Background: the handles of a bolt cutter end in two-shot grips. This is the hard first shot, which holds the handle and supports a soft second shot.

Requirements, with X measured forward from the head's shoulder, so the grip lies at negative X, and Y away from the other handle:

- Steel tube, 16 mm in diameter, ending at X = -156; knurled from -142 to -117. It starts to flatten at X = -46, and the grip must end behind that.
- Pushed on from behind, it must stay on without glue or screws.
- The soft shot is at least 1 mm thick, shallow surface grooves apart. It includes a separate finger pad on the inner side, between X = -106 and -76, which has to be filled from the tail.
- The tool hangs from a 5 mm hook behind the tube's end.
- Up to 300 N from a gloved hand; damp and oil.
- 60,000 a year.

Polypropylene stands oil and damp and moulds cheaply. The difficulty is the bore: a long core pin needs draft, but a drafted bore would hold the tube only at its far end. So the bore has 0.55° of draft, and five ribs without draft stand in it. Their crests lie on a 15.9 mm circle, 0.1 mm tight on the tube, and the knurl bites into them.

Where the soft shot goes, the core is set back 1.2 mm under the finished surface, and nearly 5 mm where the grip flares at the front; elsewhere it shows as a hard face. On the inner side a window leaves room for the finger pad. It is cut from X = -112 to -72, but the hard face fills its ends, so it opens from about -106 to -76. A channel 4 mm wide along the bore joins it to the tail, so the soft material can reach it.

Behind the tube is a 2.5 mm end wall, then a thin fin, 4 mm thick, in place of a solid lump that would sink as it cools. The fin carries a 6 mm hole for the hook.

The fin alone would only pass the lump to the soft shot, which would be over 7 mm thick on each side of the fin and about 16 mm through beyond its outer edge, and would sink there instead. So four ribs stand square to the fin, 2 mm thick and one every 4.8 mm, and run from the end wall toward the tail. They stay at least 1.2 mm under the finished surface and leave gaps of about 3 mm for the soft material, which is then nowhere much over 4 mm thick. The gaps are open to the tail, but for a pocket on each side of the fin, between the hole and the end wall: the mould's pin for the hole shuts it off between the two innermost ribs. It fills only over the crests of the ribs, so the pin needs a vent where it meets the fin, or air stays trapped there. On the inner side they stop 3 to 4 mm under the surface, or they would bar the way from the tail to the pad's channel.

The model, in CadQuery:

```python
"""Grip core."""

import math
import cadquery as cq

PLAY = 0.1
TUBE_D = 16
TUBE_L = 156
GRIP = [(-174.2, -9.3, -5.5, 1.8), (-173, -9.5, -0.5, 3.8), (-170.5, -9.8, 4.2, 5.8), (-167, -10, 7.8, 7.6), (-162, -10.4, 11, 9.4), (-155, -10.7, 12.7, 10.5),
        (-145, -11, 12.8, 11), (-130, -11.2, 12.4, 11), (-115, -11, 11.9, 11), (-100, -11, 11.4, 11), (-88, -11, 11.3, 11), (-78, -11, 11.7, 11),
        (-71, -11, 13.2, 11.2), (-64.5, -11, 15.5, 11.5), (-58, -10.8, 18, 11.8), (-52, -10.5, 20.5, 12)]
MOUTH = [(-180, -15, 2), (-70, -13, 2), (-63, -7.5, 4), (-38.5, -5, -20), (-55.3, 8.7, 1.5), (-73, 19, 2), (-180, 19, 2)]
HARD_FACE = [(-157.5, -15, 2), (-111.5, -15, 2), (-102.5, -5.3, -3.5), (-76, -3, -1.2), (-77, -15, 2), (-50, -15, 2), (-50, 15.5, 2), (-68.5, 9, -3),
             (-106, 3, 3), (-116, -0.8, -3), (-156.5, -6.3, 2.5)]
SOFT_T = 1.2
MOULD_DRAFT = 2
HANG, HANG_D = (-164.5, -4), 6
BORE_D, BORE_DRAFT, RIB_D, RIBS = TUBE_D - 0.1, 0.55, 2.4, 5  # the bore has draft; its ribs have none, and they grip the tube
CAP_T, SLEEVE_Y, FIN_T = 2.5, 11, 4
FIN = [(*HANG, 4.5), (-159, -5.5, 2), (-159, 4, 2)]
TAIL_RIBS, TAIL_RIB_T, TAIL_RIB_END = (-5.4, -0.6, 4.2, 9), 2, -172  # by their Y: they split the soft lump round the fin
FEED_W, FEED_Y, PAD_WINDOW = 4, -9.3, (-112, -72, -6.3)  # the channel and window that feed the pad
CORE_FEED = -TUBE_L - CAP_T - 1


def polar(length, angle):
    return cq.Vector(length * math.cos(math.radians(angle)), length * math.sin(math.radians(angle)), 0)


def heading(vector):
    return math.degrees(math.atan2(vector.y, vector.x))


def tangents(arcs):
    """For each arc of an outline: its start, middle and end."""
    normals = []
    for (x, y, r), (u, v, s) in zip(arcs, arcs[1:] + arcs[:1]):
        step = cq.Vector(u - x, v - y, 0)
        normals.append(heading(step) - math.degrees(math.acos((r - s) / step.Length)))
    points = []
    for (x, y, r), start, end in zip(arcs, normals[-1:] + normals, normals):
        sweep = (end - start) % 360 if r > 0 else -((start - end) % 360)
        points.append([cq.Vector(x, y, 0) + polar(r, start + sweep * part) for part in (0, 0.5, 1)])
    return points


def outline(arcs):
    points = tangents(arcs)
    start, middle, end = points[0]
    sketch = cq.Workplane("XY").moveTo(start.x, start.y).threePointArc(middle, end)
    for start, middle, end in points[1:]:
        sketch = sketch.lineTo(start.x, start.y).threePointArc(middle, end)
    return sketch.close()


def drafted(arcs, height, draft):
    """An outline raised from the parting plane, with draft."""
    return outline(arcs).extrude(height, taper=draft)


def grip_loft(under, highest=100):
    """The front half of the grip's shape, so far under its surface."""
    parting = cq.Face.makePlane(400, 400, cq.Vector(0, 0, 0), cq.Vector(0, 0, 1))
    sections = []
    for x, inner, outer, half in GRIP:
        low, high = inner + under, min(outer - under, highest)
        ellipse = cq.Workplane("YZ", origin=(x, (low + high) / 2, 0)).ellipse((high - low) / 2, half - under).val()
        front = cq.Face.makeFromWires(ellipse).split(parting).faces(">Z")
        sections.append(front.clean().outerWire())
    return cq.Workplane(obj=cq.Solid.makeLoft(sections))


def feed_channel(start):
    return (
        cq.Workplane("XY")
        .box(-start, 2.5, FEED_W, centered=(False, False, True))
        .translate((start, FEED_Y, 0))
    )


def bore_pin(channel_from):
    """The grip's drafted bore between its straight ribs, with the feed channel from there to the mouth."""
    floor = cq.Workplane("YZ", origin=(-TUBE_L, 0, 0))
    pin = floor.circle(BORE_D / 2 + PLAY).extrude(TUBE_L, taper=-BORE_DRAFT)
    ribs = (
        cq.Workplane("YZ", origin=(-TUBE_L, 0, 0))
        .polarArray((BORE_D + RIB_D) / 2 + 1, 0, 360, RIBS)
        .slot2D(2 + RIB_D, RIB_D)
        .extrude(TUBE_L)
    )
    return pin.cut(ribs).union(feed_channel(channel_from))


def tail_ribs():
    """The front halves of the ribs that stand square to the fin, from the end wall back."""
    room = grip_loft(SOFT_T, SLEEVE_Y).translate((SOFT_T, 0, 0))  # moved forward too, as the tail slopes
    r = TAIL_RIB_T / 2
    return [
        room.intersect(drafted([(TAIL_RIB_END + r, y, r), (-TUBE_L - CAP_T / 2, y, r)], TUBE_D, MOULD_DRAFT))
        for y in TAIL_RIBS
    ]


def sleeve_half():
    """The part of the core that lies under the soft cover."""
    beyond_cap = (
        cq.Workplane("XY")
        .box(200, 100, 100, centered=(False, True, True))
        .rotate((0, 0, 0), (0, 1, 0), MOULD_DRAFT)
        .translate((-TUBE_L - CAP_T, 0, 0))
    )
    start, end, y = PAD_WINDOW
    window = (
        cq.Workplane("XY")
        .box(end - start, 10, 30, centered=(False, False, True))
        .translate((0, -10, 0))
        .rotate((0, 0, 0), (1, 0, 0), -MOULD_DRAFT)
        .translate((start, y, 0))
    )
    sleeve = (
        grip_loft(SOFT_T, SLEEVE_Y)
        .intersect(beyond_cap)
        .union(drafted(FIN, FIN_T / 2, MOULD_DRAFT))
        .cut(window)
    )
    for rib in tail_ribs():
        sleeve = sleeve.union(rib)
    return sleeve


def hang_hole():
    return cq.Workplane("XY", origin=(*HANG, 0)).circle(HANG_D / 2).extrude(TUBE_D, taper=-MOULD_DRAFT)


def core_half():
    """The front half of the hard core, before its bore."""
    return (
        grip_loft(0)
        .intersect(drafted(HARD_FACE, TUBE_D, MOULD_DRAFT))
        .union(sleeve_half())
        .intersect(drafted(MOUTH, TUBE_D, MOULD_DRAFT))
        .cut(hang_hole())
    )


result = core_half().cut(bore_pin(CORE_FEED)).mirror("XY", union=True)
```
